The battery hatch of a bait boat is locked by a tongue under it. The angler turns that tongue from above, with cold wet fingers and no tool. Design the piece he turns. Heights are in mm from the hatch's seating plane, on the turning axis.

- Hatch: top face at 6.5; a bore runs down to -2.5. It is 7.1 mm across at the seating plane and widens toward both ends, to 7.27 at the top face.
- Tongue: sits against the bore's lower end. Its pocket is 1.5 deep and 7 across, with two flats 5.15 apart, which face port and starboard when shut; an ST2.2 screw comes up through it and reaches 5 mm past the pocket's floor.
- O-ring, 7 x 1.5, round the axis on the hatch's top face, to keep water out of the bore.
- Two round dimples in the top face, 19 from the axis, 0.5 deep, 1.5 radius: one to port for shut, one astern for open.
- The part turns 90 degrees between them, must stay put at each when the boat is carried, and must show its state at a glance.
- Yearly need: 30,000.

One moulding can be handle, shaft and detent if the material springs, so I use acetal.

A lever 22 mm long points to port when shut and astern when open, which shows the state. It is 6 mm wide and 2 mm thick and works as a leaf spring. A nib of 1.5 mm radius under it, 19 mm from the axis, drops into each dimple. To leave, it lifts 0.5 mm over the 12 mm of free lever: a strain of about 1 % and a force of about 9 N. That holds in carrying and gives way to a finger. A small upright fin at the lever's end gives wet fingers a grip.

The stem is 6.8 mm across at its tip and tapers slightly for the mould. Below the bore, two flats 5 mm apart key the tongue, and a blind hole takes its screw. That hole has a draft of only 0.25 degrees, which acetal allows: over 11 mm it opens from 1.75 mm at the blind end to 1.85 mm at the mouth, where a 2.2 mm thread bites 0.18 mm deep. With the stem's own 0.75 degrees the mouth would be 2.04 mm across and the bite only 0.08 mm.

The 14 mm disc has a recess underneath for the O-ring. It leaves 1.2 mm above the hatch, so the 1.5 mm ring is squeezed by 20 %.

The model, in CadQuery:

```python
"""Latch knob. The lever points to port when shut. It is a leaf spring, whose nib drops into a dimple of the hatch at each end of its turn."""

import math
import cadquery as cq

WALL = 2.5  # thickness of the disc, and depth of the bore's lower end below the seating plane
THIN = 2  # small mouldings
RIB = 1.5
DRAFT = 0.75
SMALL_PILOT_D = 1.75
PILOT_DRAFT = 0.25  # keeps the screw's hole narrow at its mouth
HATCH_H = 6.5
STEM_D = 7
STEM_FLAT = 5
STEM_END = -4
KNOB_D = 14
KNOB_Z = 6.7
KNOB_LEVER = (6, 22)
KNOB_FIN = (6, 3)
DETENT = (19, 1.5, 0.5)
SIDES = -1, 1


def tan(degrees):
    return math.tan(math.radians(degrees))


def peg(d, root, tip, draft=DRAFT):
    """A drafted round on the z axis: d across at the height tip, thicker toward root."""
    length = abs(tip - root)
    cone = cq.Solid.makeCone(
        d / 2 + length * tan(draft), d / 2, length, cq.Vector(0, 0, root), cq.Vector(0, 0, tip - root)
    )
    return cq.Workplane(obj=cone)


def pad(width, length, radius, root, tip, draft=DRAFT):
    """A drafted block with round corners: width x length at the height tip, larger toward root."""
    grow = abs(tip - root) * tan(draft)
    bottom = cq.Sketch().rect(width + 2 * grow, length + 2 * grow).vertices().fillet(radius + grow)
    top = cq.Sketch().rect(width, length).vertices().fillet(radius)
    return (
        cq.Workplane("XY", origin=(0, 0, root))
        .placeSketch(bottom, top.moved(cq.Location(cq.Vector(0, 0, tip - root))))
        .loft(ruled=True)
    )


def keyed_stem(root):
    """The stem that a latch tongue is screwed to: two flats at its end key the tongue."""
    flats = (
        cq.Workplane("XY", origin=(0, 0, -WALL - STEM_D))
        .pushPoints([(side * (STEM_FLAT / 2 + 1), 0) for side in SIDES])
        .box(2, STEM_D, STEM_D, centered=(True, True, False))
    )
    return (
        peg(STEM_D - 0.2, root, STEM_END)
        .cut(flats)
        .cut(peg(SMALL_PILOT_D, STEM_END - 1, root - 1.2, PILOT_DRAFT))
    )


(width, reach), (arm, radius, depth) = KNOB_LEVER, DETENT
nib = (
    cq.Workplane("XY", origin=(-arm, 0, HATCH_H + radius - depth))
    .sphere(radius)
    .cut(
        cq.Workplane("XY", origin=(-arm, 0, KNOB_Z + 0.5))
        .box(3 * radius, 3 * radius, 3 * radius, centered=(True, True, False))
    )
)
lever = pad(reach, width, width / 2 - 0.2, KNOB_Z, KNOB_Z + THIN).translate((-reach / 2, 0, 0))
fin = pad(KNOB_FIN[0], RIB, 0.6, KNOB_Z + 1, KNOB_Z + THIN + KNOB_FIN[1], 3).translate(
    (KNOB_FIN[0] / 2 + 0.5 - reach, 0, 0)
)  # for the finger
knob = (
    peg(KNOB_D, KNOB_Z, KNOB_Z + WALL)
    .union(lever)
    .union(fin)
    .union(nib)
    .cut(peg(STEM_D + 4, KNOB_Z - 1, KNOB_Z + 1))  # seat of the O-ring
    .union(keyed_stem(KNOB_Z + 1.5))
)

result = knob
```
